- Carries a boxed camera that looks down and forward through an opening in an underwater vehicle's base plate.
- Datum: on the base's top, below the middle of the camera's window face; x forward, y outboard, z up.
- Camera box: window face 94 x 66, its centre at z = 18, pitched 20 degrees nose up. The top face, 88 x 60, lies 44 mm from it and parallel. M3 threads in the top at (38, 21) and (-38, -21) from its middle, along the box.
- Base: M5 threads at (35, 56) and (55, 36). It is open below the camera, forward to x = 30 and outboard to y = 48.
- Keep the view below the window free.
- The camera weighs about 0.3 kg in air. Pool water, knocks in handling.
- One a year.

There is no base under the camera, and its underside must stay clear, so the box hangs from its top face and the load goes down one side.

A frame 6 mm thick lies on the top at the same 20 degrees and takes the two M3 screws on a diagonal. Its middle is open. Along the outboard edge it turns into a leg, also 6 mm thick, which passes 1 mm clear of the box's widest part. The leg is as long as the frame at the top and narrows to 40 mm at the base.

The foot is 5 mm thick. It bridges the edge of the opening and runs forward to both M5 threads, which stand 28 mm apart and so stop it from turning.

Sloping frame, upright leg and level foot meet at odd angles, which sintered PA12 gives in one piece without bending or welding.

The part in build123d (millimetres):

```python
"""Camera stand. A frame on the camera box, and a leg to the base; the brief's datum is at (228, 82, 61) here, with the same axes."""

from build123d import *

CLEAR = {3: 3.4, 4: 4.5, 5: 5.5, 6: 6.6}
BASE_LOW, BASE_T = 55, 6
BASE_TOP = BASE_LOW + BASE_T
BASE_NOSE_SCREW = (263, 138)
CAMERA_AT, CAMERA_PITCH = (228, 82, 79), 20
CAMERA_W = 66
CAMERA_H = 44
CAMERA_FIX = (38, 21)
STAND_T = 6
STAND_SCREW = (283, 118)
UP = (Align.CENTER, Align.CENTER, Align.MIN)
Y = Vector(0, 1, 0)
Z = Vector(0, 0, 1)
SIDES = (-1, 1)


def outline(points, plane=Plane.XY):
    """A closed outline; a third number rounds that corner."""
    with BuildSketch(plane) as sketch:
        Polygon(*[p[:2] for p in points], align=None)
        for p in (p for p in points if len(p) > 2):
            fillet(sketch.vertices().sort_by_distance((p[0], p[1], 0))[0], p[2])
    return sketch.sketch


def slab(points, y0, y1, mode=Mode.ADD):
    """Extrudes a side view of (x, z) from y0 to y1."""
    extrude(outline(points, Plane.XZ.offset(-y0)), y1 - y0, dir=Y, mode=mode)


def plate(points, z0, z1, mode=Mode.ADD):
    extrude(outline(points, Plane.XY.offset(z0)), z1 - z0, dir=Z, mode=mode)


def on(point, way=Z):
    """The place of a piece whose z axis points that way."""
    return Location(Plane(Vector(point), z_dir=Vector(way)))


def bore(point, way, d, depth, tip=False):
    """A hole from a point along a way; tip leaves a 118 degree drill's point."""
    with Locations(on(point, way)):
        Cylinder(d / 2, depth, align=UP, mode=Mode.SUBTRACT)
        if tip:
            with Locations((0, 0, depth)):
                Cone(d / 2, 0, 0.3 * d, align=UP, mode=Mode.SUBTRACT)


STAND_XY = [BASE_NOSE_SCREW, STAND_SCREW]
CAMERA = Pos(*CAMERA_AT) * Rot(0, -CAMERA_PITCH, 0)

top = Plane(CAMERA * Pos(0, 0, CAMERA_H))
leg, corner = CAMERA_AT[1] + CAMERA_W / 2 + 1, lambda x, z: tuple(top.from_local_coords((x, 0, z)))[::2]
with BuildPart() as part:
    extrude(outline([(-45, -31, 4), (45, -31, 4), (45, leg - CAMERA_AT[1] + 1), (-45, leg - CAMERA_AT[1] + 1)], top), STAND_T, dir=top.z_dir)
    extrude(outline([(-28, -19, 3), (33, -19, 3), (33, 20, 3), (-28, 20, 3)], top), STAND_T, dir=top.z_dir, mode=Mode.SUBTRACT)
    slab([corner(-45, 0), corner(-45, STAND_T), corner(45, STAND_T), corner(45, 0), (252, BASE_TOP + 5), (252, BASE_TOP), (212, BASE_TOP), (212, BASE_TOP + 5)], leg, leg + STAND_T)
    plate([(212, leg), (266, leg), (274, 108, 3), (292, 108, 5), (292, 126, 5), (264, 150, 6), (212, 150, 5)], BASE_TOP, BASE_TOP + 5)
    for x, y in STAND_XY:
        bore((x, y, BASE_TOP), Z, CLEAR[5], 5)
    for s in SIDES:
        bore(top.from_local_coords((s * CAMERA_FIX[0], s * CAMERA_FIX[1], 0)), top.z_dir, CLEAR[3], STAND_T)

result = part.part
```
